Inside a battery pack, this conductor joins two pairs of 18650 cells in series at their ends. It carries 23.4 A from one pair to the other, and also connects them to a circuit board above for monitoring.

Zero is the middle of the four cells, in mm. Their centres are at ±9.35 sideways and ±9.8 up and down. A plastic tube, 7 across, comes through at zero. The board lies from 19.5 to 21.1 above and has a plated slot, 9.2 x 1, directly over zero.

Room is short: 0.6 in front of the cells at one place, the case wall 18.7 to one side, and a conductor of another voltage 22.5 to the other. At two of the four places a contact socket, 6.4 across and also of another voltage, stands in front: its axis is 7.65 toward the case wall, its lower end 13.5 above zero, and its side 2.7 from the cells' ends. One pair has its positive caps here, which stand 1.2 proud of the cans' rims; those rims are the negative pole. The joint to the cells must not heat them much. The pack is sealed and dry. Four go into each pack, so 120,000 a year.

Steel strip 0.3 mm thick fits the 0.6 mm gap and spot welds quickly, so little heat enters the cells. Pure nickel would conduct better but costs several times as much. Nickel plating on the steel prevents rust and takes solder.

The plate is 29.7 x 29 mm and covers the middle of all four cells. Its edge stays 7.7 mm from the next strip. Its top overlaps the socket's lower end by 1 mm in height, but stays 2.7 - 0.3 = 2.4 mm behind it, which is ample for less than 13 V in a dry pack.

The plate also crosses the rims of the positive pair, 1.2 mm behind it, as any strip must that reaches their caps. With only the cells' sleeve between, a burr or a dent there would short a cell, and no fuse would break that current. The designer of the cell blocks is therefore asked for a self-adhesive fish-paper ring on each positive end before welding, 18 mm outside, 8 mm inside and 0.2 mm thick. It lies round the cap and leaves 1.2 - 0.2 = 1 mm behind the plate, which so still rests on the caps. The current crosses from one pair to the other past a 7.4 mm hole for the tube, where 21.6 x 0.3 = 6.5 mm² is left. That is 3.6 A/mm², and the whole link loses roughly 0.2 W.

An 8 mm tab rises from the top edge to 22 mm, passes through the board's slot and stands 0.9 mm above it for soldering.

Everything is flat, so one die pierces the hole and blanks the outline. The corners have a 0.6 mm radius.

CAD program (FreeCAD, mm):

```python
"""Link strip. It joins two columns of cells in series.
It is drawn lying down: x is sideways, y is up, and the face at z = 0 lies on the cells.
Each positive end needs its fish-paper ring before the strip is welded on.
CELL_ROWS and TAB_TOP are heights from a zero 92.5 below the middle of the four cells."""

import FreeCAD as App
import Part
from FreeCAD import Vector

CELL_PITCH = 18.7
CELL_ROWS = (82.7, 102.3)
STAY_HOLE = 7.4
TAB_T, TAB_W, TAB_TOP, BUS_W, BUS_H, BUS_R = 0.3, 8, 114.5, 11, 29, 0.6


def bus_corners(columns):
    half, top = (BUS_W + (columns - 1) * CELL_PITCH) / 2, TAB_TOP - sum(CELL_ROWS) / 2
    side = [(half, -BUS_H / 2), (half, BUS_H / 2), (TAB_W / 2, BUS_H / 2), (TAB_W / 2, top)]
    return side + [(-x, y) for x, y in side[::-1]]


def bus(columns):
    points = [Vector(x, y, 0) for x, y in bus_corners(columns)]
    face = Part.Face(Part.makePolygon(points + points[:1]))
    strip = face.extrude(Vector(0, 0, TAB_T))
    upright = [e for e in strip.Edges if abs(e.CenterOfMass.z - TAB_T / 2) < 1e-6]
    return strip.makeFillet(BUS_R, upright)


hole = Part.makeCylinder(STAY_HOLE / 2, 2 * TAB_T, Vector(0, 0, -TAB_T / 2))
link = bus(2).cut(hole)

result = link
Part.show(result)
```
